- Closes the floor of a 77 g desk robot and carries what is on its underside.
- Datum: standing flat Z 0, up positive; opening's centre; Y to the rear.
- Shell opening: 31.2 mm at Z 0, narrowing 21° a side to a shoulder at Z 1.8; 26.8 mm hole above; 3.2 mm wide notch at the rear, out to Y 14.5.
- Power board: 1 mm thick, underside at Z 6, resting on the shell. 2 × 6 screws from above at X ±7.4, Y −5.6; 1.5 mm locating holes at X ±9, Y 6. USB plug pushes it with 20 N.
- Magnetic connector: nose 19 × 4.4 mm, central, flush within 0.2; 21 × 7 mm shoulder 2.0 above its face.
- Power button: 4.2 mm shaft, 5.8 mm flange with underside at Z 2.2, at Y −7.3; fingertip access.
- Reset and boot switches at X ±3.5, Y 7, pressed with a pin.
- Rubber foot: 30.2 outside, 24.2 inside, 1 thick, 0.4 proud.
- Dry indoors; 20,000 yearly.

The shell's floor is trapped between this cap and the power board. The cap's screw bosses end at Z 5.8, 0.2 mm under the board, so the two screws draw cap and board together and clamp the shell. The same 0.2 mm brings the connector's shoulder down onto the cap, which then takes the magnets' pull.

I injection mould it in ABS, 1.8 mm thick. Its rim is coned like the opening, which centres it within 0.1 mm, and a 3 mm key stops it turning. Two pegs locate the board. A 20 N plug puts 10 N on each 4 mm boss, 4.5 mm above its root: 45 N mm / 6.1 mm³ = 7 MPa.

Underneath, the rim is set back 0.6 mm for the foot. A pocket 8 mm across and 0.6 mm deep lets a fingertip reach the button, whose bore is 4.6 mm. A 0.5 mm flat on the rim gives the gate's stub room, and the foot hides it.

CAD program (build123d, mm):

```python
"""Bottom cap."""

import math
from build123d import *

LEAN = 20  # of the face, backward
FLAT = 28  # height of the robot's ball centre over the standing flat; POWER_Z counts from that centre
RIB = 1.0
DRAFT = 0.6
FLARE = LEAN + 1  # of level openings, which lie askew to the shell's draw
FIT = 0.1  # edge break on the screw bosses and the button's bore
PLAY = 0.2  # a side, where a moulding slides or is located
LEAD_IN = 0.3
ROOT_R = 0.4  # halved at the roots of this cap's bosses
PILOT_D = 1.6
BOSS_D = 4
POWER_SCREW_X, POWER_SCREW_Y, POWER_PILOT_L = 7.4, -5.6, 5.3
PEG_D, PEG_H, POST_D = 1.2, 1.2, 2.6  # pegs that locate the boards
POWER_Z = -22
POWER_PEG_X, POWER_PEG_Y = 9, 6
CAP_D, CAP_T, CAP_RIM_H = 30.2, 1.8, 1.1
GATE_FLAT = 0.5  # on the cap's rim, which gives the gate's vestige room in the rebate
KEY_W, KEY_L, KEY_H, KEY_Y = 3, 1.6, 1.1, 13.5  # keeps the cap from turning in the shell
FOOT_W, FOOT_T, FOOT_PROUD = 3, 1, 0.4
BOARD_H = FLAT + POWER_Z  # the power board's underside, on the shell's rails
BASE_DRAW = 0.2  # the screws draw board and cap together by this, which clamps the shell between them
CAP_BOSS_H = BOARD_H - BASE_DRAW
DOCK_NOSE_L = 19
DOCK_NOSE_W = 4.4
DOCK_PLAY = 0.15  # round its nose
BUTTON_Y = -7.3
BUTTON_D = 4.2
BUTTON_GUIDE_H = 2.2
FINGER_D = 8  # pocket round the button
PINHOLE_D, PINHOLE_X, PINHOLE_Y = 1.5, 3.5, 7  # under the reset and boot switches
POWER_SCREWS = [(side * POWER_SCREW_X, POWER_SCREW_Y) for side in (1, -1)]
POWER_PEGS = [(side * POWER_PEG_X, POWER_PEG_Y) for side in (1, -1)]
PINHOLES = [(side * PINHOLE_X, PINHOLE_Y) for side in (1, -1)]
ON_FLOOR = (Align.CENTER, Align.CENTER, Align.MIN)


def tan(degrees):
    return math.tan(math.radians(degrees))


def drafted(d, small_z, large_z, small_edge=0.0, large_edge=0.0):
    """A round boss or core pin along Z, d across at its small end; a boss's tip is chamfered, a pin flares into a lead-in."""
    sense = math.copysign(1, large_z - small_z)
    small, large = d / 2, d / 2 + abs(large_z - small_z) * tan(DRAFT)
    tip = [(small - small_edge, small_z), (small, small_z + sense * small_edge)] if small_edge else [(small, small_z)]
    root = [(large, large_z - sense * large_edge), (large + large_edge, large_z)] if large_edge else [(large, large_z)]
    with BuildPart() as pin:
        with BuildSketch(Plane.XZ):
            with BuildLine():
                Polyline((0, small_z), *tip, *root, (0, large_z), close=True)
            make_face()
        revolve(axis=Axis.Z)
    return pin.part


def pilot(mouth, end):
    """The hole for a thread-forming screw."""
    return drafted(PILOT_D - 2 * abs(end - mouth) * tan(DRAFT), end, mouth, large_edge=LEAD_IN)


def countersunk(d, low, high):
    """A round step that is d across at low, and narrows upward by the floor opening's flare."""
    with BuildPart() as step:
        with Locations((0, 0, low)):
            Cone(d / 2, d / 2 - (high - low) * tan(FLARE), high - low, align=ON_FLOOR)
    return step.part


foot_seat = FOOT_T - FOOT_PROUD
bore_d = BUTTON_D + 2 * PLAY
with BuildPart() as cap:
    add(drafted(CAP_D, CAP_RIM_H, foot_seat))
    add(countersunk(CAP_D, CAP_RIM_H, CAP_T))
    split(bisect_by=Plane((CAP_D / 2 - GATE_FLAT, 0, foot_seat), z_dir=(1, 0, tan(DRAFT))), keep=Keep.BOTTOM)
    add(drafted(CAP_D - 2 * (FOOT_W + PLAY), 0, foot_seat))
    with Locations(*POWER_SCREWS):
        add(drafted(BOSS_D, CAP_BOSS_H, CAP_T, small_edge=FIT))
    with Locations(*POWER_PEGS):
        add(drafted(POST_D, CAP_BOSS_H, CAP_T))
        add(drafted(PEG_D, BOARD_H + PEG_H, CAP_BOSS_H, small_edge=LEAD_IN))
    with Locations((0, BUTTON_Y)):
        add(drafted(bore_d + 2 * RIB, BUTTON_GUIDE_H, CAP_T))
    plate = cap.faces().filter_by(Plane.XY).sort_by_distance((0, 0, CAP_T))[0]
    fillet(plate.inner_wires().edges(), ROOT_R / 2)
    with BuildSketch(Plane.XY.offset(CAP_T)):
        with Locations((0, KEY_Y)):
            Rectangle(KEY_W, KEY_L)
    extrude(amount=KEY_H, taper=DRAFT)
    chamfer(cap.edges(Select.LAST).group_by(Axis.Z)[-1], LEAD_IN)
    with Locations(*POWER_SCREWS):
        add(pilot(CAP_BOSS_H, CAP_BOSS_H - POWER_PILOT_L), mode=Mode.SUBTRACT)
    with Locations((0, BUTTON_Y)):
        add(drafted(FINGER_D, foot_seat, 0), mode=Mode.SUBTRACT)
        add(drafted(bore_d, foot_seat, BUTTON_GUIDE_H, large_edge=FIT), mode=Mode.SUBTRACT)
    with Locations(*PINHOLES):
        add(drafted(PINHOLE_D, 0, CAP_T), mode=Mode.SUBTRACT)
    with BuildSketch(Plane.XY.offset(CAP_T)):
        SlotOverall(DOCK_NOSE_L + 2 * DOCK_PLAY, DOCK_NOSE_W + 2 * DOCK_PLAY)
    extrude(amount=-CAP_T, taper=DRAFT, mode=Mode.SUBTRACT)

result = cap.part
```
